A loose control box stands on the clean-room floor beside a wafer washer and holds about 3 kg of drives, breakers and supplies at 208 V; this part is its floor and far wall, to which everything else is joined, and 40 are needed a year. From the box's back end, near face and underside, a cover of 1.5 mm sheet closes the near side and the top, 310 mm up, and has M4 screws in the top at 50 and 315 mm, 261 mm from the near face. The far wall's outside lies at 275 mm; against its inside stand the back's flange at 0 to 24 mm, a mounting plate's edges at 36 and 329 mm, and the flange of a removable front at 341 to 365 mm, which takes an M4 screw from outside at 353 mm, 103 mm up. All wiring is done with the cover off.

With floor and far wall in one piece, taking the cover off opens the near side and the top, so the gear can be reached from two directions. The chassis is 2 mm DC01 sheet, 365 mm long, laser-cut and folded, which suits 40 a year without a press tool.

A 24 mm lip is folded inwards along the wall's top. It stiffens the free edge and carries the two M4 threads for the cover; 2 mm of steel gives them nearly three turns, enough for a sheet lid. The lip lies 1.5 mm below the box's full height, so the cover's sheet lies on it and ends at 310 mm.

The floor starts 2 mm from the near face, which leaves the cover's side 0.5 mm of room to slide down past it. One 4.5 mm hole in the far wall passes the front's screw.

The sheet is zinc plated and chromated after welding, so the joints are protected too.

The model, in CadQuery:

```python
"""Floor box chassis."""

import cadquery as cq

SHEET = 1.5
FLOOR_BOX = (365, 275, 310)
CASE_T = 2
PITCH = {3: 0.5, 4: 0.7, 5: 0.8, 6: 1, 8: 1.25, 16: 2}
CLEARANCE = {3: 3.4, 4: 4.5, 5: 5.5, 6: 6.6, 8: 9}

length, width, height = FLOOR_BOX
top = height - SHEET
inner, outer = CASE_T, 2 * CASE_T  # bend radii

# Sheet bent to an inside radius of its thickness
chassis = (
    cq.Workplane("YZ")
    .moveTo(2, 0)
    .lineTo(width - outer, 0)
    .tangentArcPoint((outer, outer))
    .lineTo(width, top - outer)
    .tangentArcPoint((-outer, outer))
    .lineTo(width - 24, top)
    .lineTo(width - 24, top - CASE_T)
    .lineTo(width - CASE_T - inner, top - CASE_T)
    .tangentArcPoint((inner, -inner))
    .lineTo(width - CASE_T, CASE_T + inner)
    .tangentArcPoint((-inner, -inner))
    .lineTo(2, CASE_T)
    .close()
    .extrude(length)
)

# Tapped holes for the lid screws, three pitches deeper than their tips
lid_holes = (
    cq.Workplane("XY", origin=(0, 0, top))
    .pushPoints([(50, width - 14), (length - 50, width - 14)])
    .circle(4 / 2)
    .extrude(-(5 - SHEET + 3 * PITCH[4]))
)

# Clearance hole for the front screw
front_hole = (
    cq.Workplane("XZ", origin=(0, width, 0))
    .center(length - 12, height / 3)
    .circle(CLEARANCE[4] / 2)
    .extrude(CASE_T)
)

result = chassis.cut(lid_holes).cut(front_hole)
```
